Four gears in a row on the inner wall of a wool carder need a cover against fingers and fibre: from the wall's lower front corner their axes lie at y 101, 186, 244 and 287, z 153, they measure 116, 62, 62 and 32 mm over the teeth, and they and their studs reach 12 mm off the wall. A 67 mm hub on the first axis and a 22 mm hub on the last pass out through the cover, a 248 mm drum turns round the last axis 15.7 mm off the wall, a tray lies at z 63, and the cover keeps the middle gears, whose faces end 11.9 off the wall, on their studs. A 1.5 mm plate closes the back, as the wall ends at z 184; 3.5 mm screws through the wall at (56, 80), (120, 80), (215, 127) and (280, 129) reach 8 mm past the plate, and 400 covers are needed yearly.

Between the studs and the drum there is 3.7 mm for a floor and its clearances. The case is 12.7 thick on its 1.5 plate, so it ends 14.2 off the wall and 1.5 short of the drum. A pocket 10.7 deep leaves a 2 mm floor, 0.2 past the studs and 0.3 past the middle gears, which holds them on.

At 400 a year a mould doesn't pay, so it is milled from ABS plate. The pocket follows the gears 1 mm outside their teeth, with 7 mm radii where the circles meet. The outer wall is 3 mm at the front and 3.5 above and below the middle gears. The foot ends at z 64, 1 mm over the tray.

The hubs pass through holes of 68 and 23, with 0.5 all round. Blind pilots 10 deep take the wall's four screws. Two more, in the solid top above the wall, hold the back plate there.

CAD program (FreeCAD, mm):

```python
"""Gear case, lying on its open back: X and Y are the brief's y and z, and Z runs from the back plate, 1.5 off the wall."""

import FreeCAD as App
import Part
from FreeCAD import Vector

CASE_SCREW = (3.5, 25)
BACK_SCREW = (2.5, 10)
PILOT = {2.5: 1.8, 3: 2.1, 3.5: 2.5, 4: 2.8}
CASE_PILOT_L = 10
MODULE = 2
PINION_TEETH, IDLER_TEETH, WHEEL_TEETH = 14, 29, 56
HUB_D = 22
AXIS_Z, LICKER_Y = 153, 101
IDLER_Y = [LICKER_Y + MODULE * (WHEEL_TEETH + k * IDLER_TEETH) / 2 for k in (1, 3)]
SWIFT_Y = IDLER_Y[1] + MODULE * (IDLER_TEETH + PINION_TEETH) / 2
AXES = [(LICKER_Y, AXIS_Z), (SWIFT_Y, AXIS_Z)]
STUDS = [(y, AXIS_Z) for y in IDLER_Y]
CASE_T, CASE_EDGE = 12.7, 1
CASE_FLOOR = 2
CASE_FRONT, CASE_FOOT, CASE_PEAK = 39, 64, 272
CASE_HEEL, CASE_WAIST, CASE_REAR, CASE_TAIL = 135, 175, 313.5, 35.5
CASE_RADII = (4, 40, 60, 35, 35, 40, 20)  # from the front foot, over the peak and round the tail
TOOTH_ROOM, HUB_ROOM, POCKET_R = 1, 0.5, 7
GEAR_ROOMS = [(at, MODULE * (teeth / 2 + 1) + TOOTH_ROOM) for at, teeth in zip(AXES + STUDS, (WHEEL_TEETH, PINION_TEETH, IDLER_TEETH, IDLER_TEETH))]
CASE_SCREWS = [(56, 80), (120, 80), (215, 127), (280, 129)]
BACK_SCREWS = [(54, 205), (110, 219)]
LICKER_D = 67


def case_block():
    top, bottom = AXIS_Z + CASE_TAIL, AXIS_Z - CASE_TAIL
    corners = [(CASE_FRONT, CASE_FOOT), (CASE_FRONT, CASE_PEAK), (CASE_WAIST, top), (CASE_REAR, top),
               (CASE_REAR, bottom), (CASE_WAIST, bottom), (CASE_HEEL, CASE_FOOT)]
    outline = Part.makePolygon([Vector(x, y, 0) for x, y in [*corners[::-1], corners[-1]]])
    block = Part.Face(outline).extrude(Vector(0, 0, CASE_T))
    for (x, y), radius in zip(corners, CASE_RADII):
        middle = Vector(x, y, CASE_T / 2)
        upright = [e for e in block.Edges if e.CenterOfMass.distanceToPoint(middle) < 0.01]
        block = block.makeFillet(radius, upright)
    return block


def case_pocket():
    depth = CASE_T - CASE_FLOOR
    rooms = [Part.makeCylinder(radius, depth, Vector(*at, 0)) for at, radius in GEAR_ROOMS]
    pocket = rooms[0].multiFuse(rooms[1:]).removeSplitter()
    cusps = [e for e in pocket.Edges
             if e.BoundBox.ZLength > depth / 2 and abs(e.CenterOfMass.y - AXIS_Z) > 1]
    return pocket.makeFillet(POCKET_R, cusps)


def holes(points, diameter, depth):
    return [Part.makeCylinder(diameter / 2, depth, Vector(*at, 0)) for at in points]


case = case_block()
case = case.makeChamfer(CASE_EDGE, [e for e in case.Edges if e.CenterOfMass.z > CASE_T - 0.01])
case = case.cut(case_pocket())
for at, hub in zip(AXES, (LICKER_D, HUB_D)):
    case = case.cut(holes([at], hub + 2 * HUB_ROOM, CASE_T))
case = case.cut(holes(CASE_SCREWS, PILOT[CASE_SCREW[0]], CASE_PILOT_L))
case = case.cut(holes(BACK_SCREWS, PILOT[BACK_SCREW[0]], CASE_PILOT_L))

result = case
Part.show(result)
```
